- Links a pool cleaner's valve housing to its swivelling hose end, and forms the outside of a ring passage that carries suction back to the valve.
- Datum: lower end, heights up the pipe.
- Valve housing: a socket from 0 to 20 mm, 38.7 mm across at the bottom and 39.1 mm at the top. Permanent joint.
- Two nuts of 39.5 mm bore slide over the pipe from below.
- Swivel: a thrust washer, 39.75 × 44.5 mm, pulls upward at 150.1 mm; a seal washer presses down at 153.1 mm. The hose end turns around both in a 45 mm guide.
- Inside: a 28 mm pipe on the same axis. A locating ring, 35.2 mm across and 8.5 mm high with a 3 mm wide key, sits at the top and mustn't turn.
- Load: 100 N upward through the thrust washer.
- Sun and pool water; 30,000 a year.

The swivel needs a face on each side, so the pipe ends in a flange 44.5 mm across and 3 mm thick. With the nuts fitted from below, a one-piece flange is possible. Under 100 N its root bends at 6 × 100 × 1.6 / (122 × 3²) = 0.9 MPa.

The bore tapers for a long core drawn from the flange's end: 31.8 mm at the bottom and 34.6 mm below the locating ring. That keeps a ring gap of at least 1.9 mm around the inner pipe. A 9 mm deep pocket with a keyway takes the locating ring. The wall beside the pocket is about 1.8 mm, and carries 0.5 MPa; behind the keyway it thins to about 1 mm, over a patch 3.5 mm wide that ends 2 mm below the flange.

The lowest 20 mm tapers to match the socket and is solvent cemented. ASA suits both the cement and the sun. The pipe is injection moulded in a split cavity, gated at three points on the lower end's face and trimmed flush. The wall is thickest there, at 3.4 mm; from the flange, the 1.8 mm wall would freeze before that end was packed. The 3 mm flange now lies beyond that wall and is packed less: its faces may sink by a tenth of a millimetre or so, which only adds to the swivel's 0.5 mm of end float.

The part in CadQuery (millimetres):

```python
"""Outer pipe."""

import math
import cadquery as cq

DRAFT = 0.75                            # degrees, on walls
CORE_DRAFT = 0.55                       # degrees, in bores
FIT = 0.25                              # running play between mouldings
PIPE_AT = 254
NECK_TOP_AT = 274
SLEEVE_TOP_AT = 402.9
PIPE_D, PIPE_END_WALL = 39, 3.6
FLANGE_R = 22.25
FLANGE_T = 3
WASHER_T = 1.2
LOCATOR_H = 9
KEY_W, KEY_H = 3, 0.7                   # keeps the locator from turning in the pipe
FLANGE_AT = SLEEVE_TOP_AT + WASHER_T
PIPE_TOP_AT = FLANGE_AT + FLANGE_T
PIPE_TOP_BORE_R = PIPE_D / 2 - PIPE_END_WALL + (PIPE_TOP_AT - LOCATOR_H - PIPE_AT) * math.tan(math.radians(CORE_DRAFT))
LOCATOR_R = PIPE_TOP_BORE_R + 0.4


def taper(length, angle=CORE_DRAFT):
    return length * math.tan(math.radians(angle))


socket, flange, top = (at - PIPE_AT for at in (NECK_TOP_AT, FLANGE_AT, PIPE_TOP_AT))
outer, end_r = PIPE_D / 2, PIPE_D / 2 - taper(socket)

points = [
    (outer - PIPE_END_WALL, 0),
    (end_r - 0.6, 0),
    (end_r, 0.6),
    (outer, socket),
    (outer, flange),
    (FLANGE_R, flange + 0.05),
    (FLANGE_R, top),
    (LOCATOR_R + taper(LOCATOR_H), top),
    (LOCATOR_R, top - LOCATOR_H),
    (PIPE_TOP_BORE_R, top - LOCATOR_H),
]
# the flange's root and rim are rounded
profile = (
    cq.Sketch()
    .polygon(points + points[:1])
    .vertices(cq.selectors.BoxSelector((outer - 1, flange - 1, -1), (FLANGE_R + 1, top + 1, 1)))
    .fillet(0.4)
)
pipe = cq.Workplane("XZ").placeSketch(profile).revolve(360, (0, 0, 0), (0, 1, 0))

# keyway, narrowing downwards from the top face
keyway = (
    cq.Workplane(cq.Plane(origin=(-LOCATOR_R, 0, top), xDir=(1, 0, 0), normal=(0, 0, -1)))
    .rect(2 * KEY_H + FIT, KEY_W + 2 * FIT)
    .extrude(LOCATOR_H / 2 + 2 * FIT, taper=DRAFT)
)

result = pipe.cut(keyway)
```
